Please design the seal between a spray tank's drain neck, which points down, and its screw cap. Crews open this joint by hand to clean the tank, often in gloves, and the seal should stay in the cap when they do.

Datum: the common axis and the cap's inner face. That face lies at the bottom of a round recess, 40 mm across and 1.5 mm deep. The neck comes toward it with a raised ridge, 34 to 36 mm across at its crest and 1 mm high. Fully tightened, the crest stops 1.6 mm from the cap's face. The outlet passage in the cap is 8.4 mm wide and must stay open.

The liquid is water-based pesticide at about 2.5 kPa. Drones built a year: 300, with one such joint each.

A flat ring is enough, because the neck's ridge already concentrates the force. It is cut by laser from 2 mm EPDM sheet, which is a standard thickness and suits water-based liquids.

At 1.6 mm the ridge squeezes the ring by 20 %. That closes easily against 2.5 kPa and is still light work for a gloved hand.

The outside is 40 mm, the size of the recess, so the ring is centred there, and it lies in the cap when the cap comes off downward. It stands 0.5 mm out of the 1.5 mm recess, where a fingertip can lift it for replacement.

The inside is 30 mm. This leaves 2 mm of rubber on either side of the ridge's crest, so a slightly eccentric cap still seals, and it keeps well clear of the 8.4 mm passage.

The model, in CadQuery:

```python
"""Outlet gasket."""

import cadquery as cq

OUTLET_D = 44
RELIEF_DEPTH = 2
NECK_RIM = 6
GASKET_T = 2
BEAD = 1  # width and height of the ridge that a hand can press into the gasket

outer = OUTLET_D - 2 * RELIEF_DEPTH
inner = OUTLET_D - 2 * (NECK_RIM + BEAD)
height = GASKET_T

result = cq.Workplane("XY").circle(outer / 2).circle(inner / 2).extrude(height)
```
